Four of these stand between a sander's housing and its orbiting plate, to stop the plate from spinning and tipping while they let it circle. Each sits in two facing round sockets, both 4 mm deep, about 9.9 mm across at the floor and 10.1 mm at the mouth, with 20.9 mm from floor to floor; the lower socket moves round a circle of 0.8 mm radius 13,000 times a minute without turning. They are pushed in by hand with no other fastening, work in wood dust, and are needed at 400,000 a year.

A joint that slides would wear in the dust, so the post bends: a plain cylinder of natural rubber, chosen for its low heating and good life in constant flexing. It is 10 mm thick, which the sockets pinch at their floors. Between the mouths 20.9 - 8 = 12.9 mm is free, and the 0.8 mm throw leans that length by about 3.5 degrees.

The free post is 21.7 mm long, 0.8 mm more than its place, so it stays pressed against both floors and can't rattle or creep out. Edges rounded by 0.8 mm lead it into the sockets. Both ends are alike, so it can't be fitted upside down. It is pressed in a simple two-part mould. Fatigue at this speed is still to be tested.

The model, in OpenSCAD:

```openscad
// Post.

$fn = 96;

PAD_T = 6;
PUNCH_T = 2.5;
PLATE_Z = PUNCH_T + PAD_T;
TUNNEL_H = 5.4;
TUNNEL_T = 1.7;
TUNNEL_TOP = PLATE_Z + TUNNEL_H + TUNNEL_T;
POST_D = 10;
POST_SQUEEZE = 0.4;  // a free post is longer than its place by this much at each end
FLOOR_Z = 36.5;

POST_H = FLOOR_Z - TUNNEL_TOP + 2 * POST_SQUEEZE;
POST_FILLET = 0.8;

module post() {
    rotate_extrude()
        intersection() {
            offset(r = POST_FILLET)
                square([POST_D - 2 * POST_FILLET, POST_H - 2 * POST_FILLET], center = true);
            translate([0, -POST_H / 2])
                square([POST_D / 2, POST_H]);
        }
}

post();
```
